This is the face of a 106 x 70 mm toy controller lying on its back, above a seam at z 14; the origin lies under the stowed aircraft's centre. It stows a 22 mm high quadcopter on four legs, 5.3 mm across and 16 mm out on the diagonals, over a battery bay reaching z 12.9. A 46.6 mm clear cover rests on it at z 30, turns on a 1.5 x 14 mm pin along x at y 20.8, z 33.6, and opens 110° on to a stop, with 5 N at its edge. The cover's barb reaches outward from y -21.1 to -21.9, with its top at z 28.55. A main board at z 13.9 to 15.5 is screwed to it and carries 24.4 mm stick domes pivoting at (±33, 22, 22), 13 mm trim pads at (±40, -3.3), a slider moving 3 mm at (0, 28.3) and a 3 mm lamp at (0, 35.5). The rear shell closes it from below, with a lip 0.9 mm thick and 1.2 mm high, set 1 mm in from the outside. Four 2 mm screws hold that shell: two pass through the board at (±16.5, 25.5), two through posts that reach z 17 at (±41, -21.5). Make 300,000 a year for indoor use.

One ABS moulding joins face, aircraft well and hinge, so their positions don't depend on assembly. The general wall is 1.5 mm. The well's is 1.25 mm: its floor lies at z 14.4, so its underside clears the battery bay by 0.25 mm. The well tapers from 22 mm radius at the rim to 21.2 mm at the floor for release.

Four open rings of 5.5 mm bore take the legs, and ramps at their ends turn in an aircraft that comes in askew. A knuckle 9.7 mm wide holds the hinge pin. Two slides core its seat, 1.42 mm in the middle and wider outward, so the pin grips at the centre. Behind it a sloping stop takes the open cover. A bar on the rim's wall, over a slot cored from below, takes the barb. The bar is 6.2 mm long and ends 0.1 mm inside the slot, 6.4 mm wide, on each side, so both mould halves draw out. Run on until it meets the well's wall, it would be 10.5 mm long, and its ends would overhang that wall by up to 0.4 mm, where neither half can draw out. The barb, 4 mm wide, still catches fully.

The stick windows, 18.3 mm square, sit in ball-shaped mounds, about 0.4 mm off the domes at the middle of each side. Bosses with pilots of about 1.6 mm take 2 mm screws, and two pointed 1.95 mm dowels find the board first.

CAD program (CadQuery, mm):

```python
"""Front shell."""

from math import asin, copysign, cos, pi, radians, sin, sqrt, tan
import cadquery as cq

SIDES = (-1, 1)
PARTING = 14  # seam between the shells
SHOULDER = 24  # where the side wall turns into the bevel
FACE = 28
BEVEL, BEVEL_BLEND = 4.6, 1.5
SIDE_LEAN = 0.2  # draft of the side walls
WALL = 1.5
HALF_CASE = [(23.7, -24.9, 18), (53.9, -37.7, 13.8), (52.6, 0, 200), (47.3, 38.2, 12.5), (26.2, 38.2, 12), (9.5, 29.4, 10)]  # x, y, corner radius
CASE = HALF_CASE + [(-x, y, r) for x, y, r in reversed(HALF_CASE)]
BROW_Y, BROW_R, BROW_TOP, BROW_BEVEL = 8.6, 31, 24.6, 2.1  # the low arch between the shoulders
RECESS_X, RECESS_Y, RECESS_R, RECESS_DEPTH, RECESS_SLOPE = 29.6, -8.8, 5.5, 1.5, 1.9  # sunk field round the well
RECESS_FLOOR = FACE - RECESS_DEPTH
CEILING = FACE - WALL
GROOVE_Y, GROOVE_W, GROOVE_DEPTH = 4.4, 1.4, 0.55
LIP_W, LIP_H, LIP_PLAY = 0.9, 1.2, 0.1  # locating lip
WELL_R, WELL_FLOOR_R, WELL_WALL = 22, 21.2, 1.25
WELL_FLOOR, RIM = 14.4, 30
RIM_R = WELL_R + WELL_WALL
SEAT_BORE, SEAT_WALL, SEAT_H, SEAT_ARC = 2.75, 1, 2.6, 236  # open rings that take the aircraft's legs
RAMP_W, RAMP_FOOT, RAMP_TOP, RAMP_MOUTH, RAMP_LAND = 2, 2.75, 4.9, 4.6, 0.4  # a ramp at each end of a ring turns an aircraft that comes in up to 14 degrees askew
BLOCK_X, BLOCK_Y = 7, 18.3  # block under the knuckle
HINGE_Y, HINGE_Z = 20.8, 33.6
KNUCKLE_X, KNUCKLE_R, KNUCKLE_TOP, KNUCKLE_WALL = 4.85, 1.8, 35.8, 1.25
AXLE_D = 1.5
AXLE_SEAT = 1.42
AXLE_DRAFT = 0.55
CHIMNEY_X, CHIMNEY_Y, CHIMNEY_TOP, CHIMNEY_WALL = 3.3, -18.9, 28.2, 1  # slot under the catch bar; its wall stops the tongue
BAR_X, BAR_Y, BAR_Z = 3.1, -21.3, 28.8  # half length, inner face and underside of the catch bar; it ends inside the slot, so that the mould releases it
CROSSBAR_FOOT = 36.5
STRUT_X = 3.1
STRUT_TIP = [(23.1, CROSSBAR_FOOT), (23.05, 37.7)]
LID_OPEN = 110
BOARD_T = 1.6
BOARD_TOP = 15.5
BOARD_Z = BOARD_TOP - BOARD_T
PILOT = 1.6
BOSS_D = 4.2
BOARD_SCREWS = [(s * x, y) for x, y in ((30, -13), (45.8, 8)) for s in SIDES]
UPPER_SCREWS = [(s * 16.5, 25.5) for s in SIDES]  # through shell and board
LOWER_SCREWS = [(s * 41, -21.5) for s in SIDES]
LOWER_POST = 17  # the lower posts reach into the front shell
DOWELS = [(s * 44.5, 13) for s in SIDES]
DOWEL_D = 1.95
DOWEL_TIP = 9.8
STICK_X = 33
STICK_Y = 22
STICKS = [(s * STICK_X, STICK_Y) for s in SIDES]
MOUND_R, MOUND_Z, MOUND_WALL = 16.8, 18.15, 1.3  # the mound is part of a ball
PLINTH_R, PLINTH_FOOT_R = 13.9, 15.4
WINDOW, WINDOW_R = 18.3, 6.2
PAD_X = 40
PAD_Y = -3.3
PAD_R = 6.5
PAD_PLAY = 0.25
PADS = [(s * PAD_X, PAD_Y) for s in SIDES]
COLLAR_R, COLLAR_TOP = 7.6, 29.2
FLANGE_R = 7.8
KEY_AT = 8.2
KEY_D = 1.6
KEY_H = 2.4
PANEL_X, PANEL_FOOT, PANEL_HEAD, PANEL_TOP, PANEL_WALL = 8.9, 22.8, 33.2, 28.8, 1.3
SLIDER_Y = 28.3
SLOT_W = 7
SLOT_H = 6.9
PLATE_H = 7.4
LAMP_Y = 35.5
LAMP_D = 3
LAMP_COLLAR_R = 2.5
LAMP_COLLAR_TOP = 26.8
ARM = 16  # rotor axis from the middle


def outline(corners, inset=0, plane="XY", z=0):
    """A polygon of anticlockwise corners (x, y, radius), drawn inset inside itself."""
    corners = [(*c, 0)[:3] for c in corners]
    turns = []  # start, middle and end of each corner's arc
    for before, (x, y, r), after in zip(corners[-1:] + corners, corners, corners[1:] + corners[:1]):
        a = (cq.Vector(x, y) - cq.Vector(*before[:2])).normalized()
        b = (cq.Vector(*after[:2]) - cq.Vector(x, y)).normalized()
        point = cq.Vector(x, y) + cq.Vector(-a.y - b.y, a.x + b.x) * (inset / (1 + a.dot(b)))
        if r:
            r = max(r - inset * copysign(1, a.cross(b).z), 0.2)
            reach = r * abs(a.cross(b).z) / (1 + a.dot(b))
            middle = point + (b - a).normalized() * (r / sqrt((1 + a.dot(b)) / 2) - r)
            turns.append((point - a * reach, middle, point + b * reach))
        else:
            turns.append((point, None, point))
    first = turns[-1][2]
    path = cq.Workplane(plane, origin=(0, 0, z)).moveTo(first.x, first.y)
    for start, middle, end in turns:
        path = path.lineTo(start.x, start.y)
        if middle is not None:
            path = path.threePointArc((middle.x, middle.y), (end.x, end.y))
    return path.close()


def rect(x0, x1, y0, y1, r=0):
    x0, x1 = sorted((x0, x1))
    y0, y1 = sorted((y0, y1))
    return [(x0, y0, r), (x1, y0, r), (x1, y1, r), (x0, y1, r)]


def drafted(corners, *levels):
    """A body of one outline through levels (inset, height)."""
    wires = [outline(corners, inset, z=z).val() for inset, z in levels]
    return cq.Workplane(obj=cq.Solid.makeLoft(wires, True))


def turned(*corners, arc=360):
    """A body of revolution about z from corners (radius, height, corner radius); a sector lies evenly about +x."""
    body = outline(corners, plane="XZ").revolve(arc, (0, 0), (0, 1))
    return body.rotate((0, 0, 0), (0, 0, 1), -arc / 2 if arc < 360 else 22.5)


def peg(d0, z0, d1, z1):
    """A drafted round post or hole."""
    return turned((0, z0), (d0 / 2, z0), (d1 / 2, z1), (0, z1))


def ball_cap(radius, centre, foot):
    """What stands above the height foot of a ball on the z axis."""
    middle = (asin((foot - centre) / radius) + pi / 2) / 2
    return (
        cq.Workplane("XZ")
        .moveTo(0, centre + radius)
        .lineTo(0, foot)
        .lineTo(sqrt(radius ** 2 - (foot - centre) ** 2), foot)
        .threePointArc((radius * cos(middle), centre + radius * sin(middle)), (0, centre + radius))
        .close()
        .revolve(360, (0, 0), (0, 1))
        .rotate((0, 0, 0), (0, 0, 1), 22.5)
    )


def outline_prism(corners, width):
    """A side outline (y, z) drawn out along x."""
    return outline(corners, plane="YZ").extrude(width / 2, both=True)


def copies(places, body):
    """The body at each of these places."""
    return cq.Workplane().pushPoints(places).eachpoint(lambda loc: body.val().moved(loc))


def blended(body, *heights):
    """The body with its level edges at these heights rounded."""
    return body.edges().filter(lambda edge: any(abs(edge.Center().z - z) < 0.001 for z in heights)).fillet(BEVEL_BLEND)


def groove():
    """The styling groove across both wings of the face; it runs down into the sunk field, and out down the side walls."""
    left, right = (
        drafted(rect(s * (RECESS_X - RECESS_SLOPE), s * 60, GROOVE_Y - GROOVE_W / 2, GROOVE_Y + GROOVE_W / 2), (0.2, PARTING + 2), (0, FACE + 1))
        for s in SIDES
    )
    core = (
        drafted(CASE, (-0.1, PARTING + 1), (SIDE_LEAN + GROOVE_DEPTH, SHOULDER - 0.2), (BEVEL + 0.2, FACE - GROOVE_DEPTH))
        .cut(drafted(rect(-RECESS_X, RECESS_X, RECESS_Y, 50), (RECESS_SLOPE - GROOVE_DEPTH, RECESS_FLOOR), (-GROOVE_DEPTH, FACE)))
    )
    return left.union(right).cut(core)


def seat():
    """An open ring for one leg, with its two ramps; x runs out along the arm."""
    foot, top, back = WELL_FLOOR - 1, WELL_FLOOR + RAMP_TOP, RAMP_MOUTH + RAMP_LAND
    ramp = (
        outline_prism([(SEAT_BORE + 0.2, foot), (back + 0.08, foot), (back, top), (RAMP_MOUTH, top), (SEAT_BORE + 0.25, WELL_FLOOR + RAMP_FOOT)], 2 * RAMP_W)
        .intersect(drafted(rect(0.7 - RAMP_W, 0.7, 0, 2 * back), (-0.06, foot), (0, top)))
    )
    ring = turned((SEAT_BORE - 0.05, foot), (SEAT_BORE + SEAT_WALL + 0.1, foot), (SEAT_BORE + SEAT_WALL, WELL_FLOOR + SEAT_H),
                  (SEAT_BORE + 0.35, WELL_FLOOR + SEAT_H), (SEAT_BORE, WELL_FLOOR + SEAT_H - 0.5), arc=SEAT_ARC)
    return ring.union(ramp).union(ramp.mirror("XZ"))


def well_hollow():
    """The room of the well, less what stands in it."""
    leg_seat = seat().val()
    seats = cq.Workplane().polarArray(ARM, 45, 360, 4).eachpoint(lambda loc: leg_seat.moved(loc))
    return (
        turned((0, WELL_FLOOR), (WELL_FLOOR_R, WELL_FLOOR, 0.8), (WELL_R, RIM), (WELL_R, RIM + 1), (0, RIM + 1))
        .cut(drafted(rect(-BLOCK_X, BLOCK_X, BLOCK_Y, 25, 1), (-0.3, WELL_FLOOR - 1), (0, FACE)))
        .cut(drafted(rect(-CHIMNEY_X - CHIMNEY_WALL, CHIMNEY_X + CHIMNEY_WALL, -25, CHIMNEY_Y + CHIMNEY_WALL, 0.8), (-0.22, WELL_FLOOR - 1), (0, CHIMNEY_TOP)))
        .cut(outline_prism([(-25, BAR_Z), (BAR_Y, BAR_Z), (BAR_Y, BAR_Z + 0.5), (-WELL_R - 0.2, RIM + 0.1), (-25, RIM + 0.1)], 2 * BAR_X))  # catch bar with its lead-in
        .cut(seats)
    )


def knuckle():
    """The round-topped knuckle between the lid's ears, and behind it the sloping stop on which the open lid's strut stands."""
    front, back = HINGE_Y - KNUCKLE_R, HINGE_Y + KNUCKLE_R
    body = (
        outline_prism([(front - 0.1, FACE - 1), (back + 0.1, FACE - 1), (back, KNUCKLE_TOP, KNUCKLE_R - 0.05), (front, KNUCKLE_TOP, KNUCKLE_R - 0.05)], 2 * BLOCK_X)
        .intersect(drafted(rect(-KNUCKLE_X, KNUCKLE_X, 15, 27), (-0.12, FACE - 1), (0.03, KNUCKLE_TOP + 1)))
    )
    c, s = cos(radians(LID_OPEN)), sin(radians(LID_OPEN))
    inner, outer = (
        cq.Vector(HINGE_Y + (y - HINGE_Y) * c + (z - HINGE_Z) * s, HINGE_Z - (y - HINGE_Y) * s + (z - HINGE_Z) * c)
        for y, z in STRUT_TIP
    )
    inner, outer = inner + (inner - outer) * 0.3, outer + (outer - inner) * 0.05
    return body.union(outline_prism([(inner.x, PANEL_TOP - 0.3), (outer.x + 0.03, PANEL_TOP - 0.3), (outer.x, outer.y), (inner.x, inner.y)], 2 * STRUT_X + 0.5))


def knuckle_core(side):
    """One half of the pin's seat, with its lead-in."""
    mouth = AXLE_SEAT + 2 * KNUCKLE_X * tan(radians(AXLE_DRAFT))
    return (
        turned((0, 0), (AXLE_SEAT / 2, 0), (mouth / 2, KNUCKLE_X - 0.3), ((mouth + 0.5) / 2, KNUCKLE_X + 0.1), (0, KNUCKLE_X + 0.1))
        .rotate((0, 0, 0), (0, 1, 0), side * 90)
        .translate((0, HINGE_Y, HINGE_Z))
    )


def front_skin():
    """The outside of the front shell, solid."""
    brow = turned((0, PARTING), (BROW_R, PARTING), (BROW_R - SIDE_LEAN, BROW_TOP - BROW_BEVEL, BEVEL_BLEND), (BROW_R - SIDE_LEAN - BROW_BEVEL, BROW_TOP, BEVEL_BLEND), (0, BROW_TOP))
    plinth = turned((0, SHOULDER - 1), (PLINTH_FOOT_R + 0.1, SHOULDER - 1), (PLINTH_FOOT_R, RECESS_FLOOR - 0.2), (PLINTH_R, FACE + 0.1), (0, FACE + 0.1))
    collar = turned((0, FACE - 1), (COLLAR_R + 0.1, FACE - 1), (COLLAR_R, COLLAR_TOP, 0.4), (0, COLLAR_TOP))
    lamp_collar = turned((0, SHOULDER - 1), (LAMP_COLLAR_R + 0.1, SHOULDER - 1), (LAMP_COLLAR_R, LAMP_COLLAR_TOP, 0.4), (0, LAMP_COLLAR_TOP))
    return (
        blended(drafted(CASE, (0, PARTING), (SIDE_LEAN, SHOULDER), (BEVEL, FACE)), SHOULDER, FACE)
        .cut(groove())
        .cut(drafted(rect(-RECESS_X, RECESS_X, RECESS_Y, 50, RECESS_R), (RECESS_SLOPE, RECESS_FLOOR), (-RECESS_SLOPE, FACE + RECESS_DEPTH)))
        .union(brow.translate((0, BROW_Y, 0)))
        .union(copies(STICKS, plinth))
        .union(copies(STICKS, ball_cap(MOUND_R, MOUND_Z, FACE - 0.1)))
        .union(copies(PADS, collar))
        .union(drafted(rect(-PANEL_X, PANEL_X, PANEL_FOOT, PANEL_HEAD, 1.2), (-0.15, SHOULDER - 1), (0, PANEL_TOP - 0.25), (0.25, PANEL_TOP)))
        .union(lamp_collar.translate((0, LAMP_Y, 0)))
        .union(peg(2 * RIM_R + 0.3, SHOULDER - 1, 2 * RIM_R, RIM))
        .union(peg(2 * RIM_R, PARTING - 1, 2 * RIM_R, PARTING))
        .cut(well_hollow())
        .union(knuckle())
    )


def well_back():
    """The well as it stands inside the shell, cored behind the block and the catch."""
    return (
        turned((0, WELL_FLOOR - WELL_WALL), (WELL_FLOOR_R + WELL_WALL - 0.05, WELL_FLOOR - WELL_WALL, 2), (RIM_R, RIM), (0, RIM))
        .cut(drafted(rect(WELL_WALL - BLOCK_X, BLOCK_X - WELL_WALL, BLOCK_Y + WELL_WALL, 26), (-0.3, WELL_FLOOR - 2), (0, RECESS_FLOOR - WALL)))
        .cut(drafted(rect(-CHIMNEY_X, CHIMNEY_X, -26, CHIMNEY_Y), (-0.18, WELL_FLOOR - 2), (0, CHIMNEY_TOP - 3)))
    )


def catch_slot():
    """The slot under the catch bar, cored from below; the rim's wall stays behind it."""
    return (
        drafted(rect(-CHIMNEY_X, CHIMNEY_X, -26, CHIMNEY_Y), (0.01, SHOULDER - 1.5), (0.09, BAR_Z))
        .intersect(peg(2 * WELL_R + 0.5, SHOULDER - 2, 2 * WELL_R + 0.2, RIM))
    )


def front_room():
    """The inside of the front shell, less its well, bosses and keys."""
    brow = turned((0, PARTING - 1), (BROW_R - WALL, PARTING - 1), (BROW_R - WALL - SIDE_LEAN, BROW_TOP - BROW_BEVEL - 0.6), (BROW_R - BROW_BEVEL - 0.8, BROW_TOP - WALL), (0, BROW_TOP - WALL))
    brow_rebate = peg(2 * (BROW_R - LIP_W), PARTING - 1, 2 * (BROW_R - LIP_W - 0.04), PARTING + LIP_H + LIP_PLAY)
    core = KNUCKLE_R - KNUCKLE_WALL
    key_step = KEY_AT * sqrt(0.5)
    keys = [(x + s * key_step, y + s * key_step) for x, y in PADS for s in SIDES]
    room = (
        blended(drafted(CASE, (WALL, PARTING - 1.2), (WALL + SIDE_LEAN, SHOULDER - 0.6), (BEVEL + 0.6, CEILING)), SHOULDER - 0.6)
        .cut(drafted(rect(-RECESS_X - 0.5, RECESS_X + 0.5, RECESS_Y - 0.5, 50, RECESS_R + 0.5), (RECESS_SLOPE, RECESS_FLOOR - WALL), (-RECESS_SLOPE, CEILING + RECESS_DEPTH)))
        .union(brow.translate((0, BROW_Y, 0)))
        .union(drafted(CASE, (LIP_W, PARTING - 1), (LIP_W + 0.04, PARTING + LIP_H + LIP_PLAY)))  # rebate for the rear shell's lip
        .union(brow_rebate.translate((0, BROW_Y, 0)))
        .union(copies(STICKS, ball_cap(MOUND_R - MOUND_WALL, MOUND_Z, SHOULDER - 0.2)))
        .union(drafted(rect(PANEL_WALL - PANEL_X, PANEL_X - PANEL_WALL, SLIDER_Y - PLATE_H / 2 - 0.2, SLIDER_Y + PLATE_H / 2 + 0.2), (-0.1, SHOULDER - 2), (0, PANEL_TOP - PANEL_WALL)))
        .union(copies(PADS, peg(2 * FLANGE_R + 0.9, SHOULDER - 1, 2 * FLANGE_R + 0.7, CEILING)))
        .cut(well_back())
        .union(catch_slot())
        .union(drafted(rect(-KNUCKLE_X, KNUCKLE_X, BLOCK_Y + WELL_WALL + 0.05, HINGE_Y + core + 0.15), (0, SHOULDER), (0.03, CEILING)))  # block and knuckle are cored from below
        .union(drafted(rect(KNUCKLE_WALL - KNUCKLE_X, KNUCKLE_X - KNUCKLE_WALL, HINGE_Y - core, HINGE_Y + core), (-0.07, CEILING - 0.5), (0, HINGE_Z - AXLE_D / 2 - WALL)))
        .cut(copies(BOARD_SCREWS + UPPER_SCREWS, peg(BOSS_D - 0.2, BOARD_TOP, BOSS_D + 0.1, FACE)))
        .cut(copies(LOWER_SCREWS, peg(BOSS_D - 0.2, LOWER_POST, BOSS_D + 0.1, FACE)))
        .cut(copies(keys, peg(KEY_D - 0.1, CEILING - KEY_H, KEY_D, FACE)))
    )
    for places, mouth, floor in ((BOARD_SCREWS, BOARD_TOP, CEILING), (UPPER_SCREWS, BOARD_TOP, SHOULDER + 0.5), (LOWER_SCREWS, LOWER_POST, CEILING)):
        room = room.union(copies(places, pilot(mouth, floor + 0.1)))
    return room


def dowel():
    """A pointed peg that hangs from the ceiling and locates the main board."""
    r = DOWEL_D / 2
    return turned((0, DOWEL_TIP), (r / 2, DOWEL_TIP), (r - 0.04, DOWEL_TIP + 1), (r, BOARD_Z), (r + 0.13, CEILING + 0.3), (0, CEILING + 0.3))


def pilot(mouth, floor):
    """A cored hole for a tapping screw, with its lead-in."""
    way = copysign(0.3, floor - mouth)
    return turned((0, mouth - way), (PILOT / 2 + 0.3, mouth - way), (PILOT / 2 + 0.3, mouth), (PILOT / 2 + 0.03, mouth + way), (PILOT / 2 + 0.03 - 0.01 * abs(floor - mouth), floor), (0, floor))


def make_front_shell():
    window = drafted(rect(-WINDOW / 2, WINDOW / 2, -WINDOW / 2, WINDOW / 2, WINDOW_R), (0.03, FACE), (-0.1, FACE + 8))
    pad_hole = peg(2 * (PAD_R + PAD_PLAY), CEILING - 0.1, 2 * (PAD_R + PAD_PLAY) + 0.1, COLLAR_TOP + 0.1)
    slider_slot = drafted(rect(-SLOT_W / 2, SLOT_W / 2, SLIDER_Y - SLOT_H / 2, SLIDER_Y + SLOT_H / 2), (0, PANEL_TOP - PANEL_WALL - 0.1), (-0.05, PANEL_TOP + 0.1))
    lamp_hole = peg(LAMP_D + 0.2, BROW_TOP - WALL - 0.3, LAMP_D + 0.35, LAMP_COLLAR_TOP + 0.1)
    shell = (
        front_skin()
        .cut(front_room())
        .cut(copies(STICKS, window))
        .cut(copies(PADS, pad_hole))
        .cut(slider_slot)
        .cut(lamp_hole.translate((0, LAMP_Y, 0)))
        .union(copies(DOWELS, dowel()))
    )
    for s in SIDES:
        shell = shell.cut(knuckle_core(s))
    return shell


result = make_front_shell()
```
